Our hand bilge pump has a lever that comes off after use, and this is its shaft. Measure from the floor of the socket it goes into. The socket is plastic, 44 mm deep, with four lands that guide at 19.2 mm and a 1.5 mm lead-in at the mouth. The user pushes or pulls sideways at 265 mm, normally with 120 N and at worst with 200 N. A soft grip goes over the far end and adds 6 mm to the length. Shaft and grip together must lie in a locker 320 mm long. The shaft should stay in the socket while pumping and when the pump hangs on a bulkhead, but pull out by hand without a catch. It gets salt spray and bare wet hands. 20,000 a year.

Stock tube suits this best: 316 stainless, 19 x 2 mm, sawn to 311 mm and polished. With the grip that makes 317 mm, nearly all that the locker allows, since length is what spares the user's arm.

The worst bending is at the socket's mouth, 223 mm from the hand: 200 x 223 = 44,600 Nmm on 412 mm³, or 108 MPa.

To hold it without a catch, I turn a groove 6 mm from the inner end, 2 mm wide and 16.8 mm in diameter, for a 16.5 x 1.5 O-ring. The lands squeeze the ring by 0.3 mm, and its friction keeps the tube in. The groove leaves only 0.9 mm of wall, but so near the end there is little bending. A 0.8 mm chamfer leads the tube in.

CAD program (FreeCAD, mm):

```python
"""Handle."""

import FreeCAD as App
import Part
from FreeCAD import Vector

TUBE_D, TUBE_WALL, TUBE_L, TUBE_CHAMFER = 19, 2, 311, 0.8
RING_AT = 6
GROOVE_D = 16.8
GROOVE_W = 2

handle = Part.makeCylinder(TUBE_D / 2, TUBE_L)
# The end that goes into the socket has a chamfer, and a groove for the friction ring
end_edges = [e for e in handle.Edges if e.BoundBox.ZMax < TUBE_CHAMFER]
handle = handle.makeChamfer(TUBE_CHAMFER, end_edges)
handle = handle.cut(Part.makeCylinder(TUBE_D / 2 - TUBE_WALL, TUBE_L))

groove_base = Vector(0, 0, RING_AT - GROOVE_W / 2)
groove = Part.makeCylinder(TUBE_D, GROOVE_W, groove_base).cut(
    Part.makeCylinder(GROOVE_D / 2, GROOVE_W, groove_base)
)

result = handle.cut(groove)
Part.show(result)
```
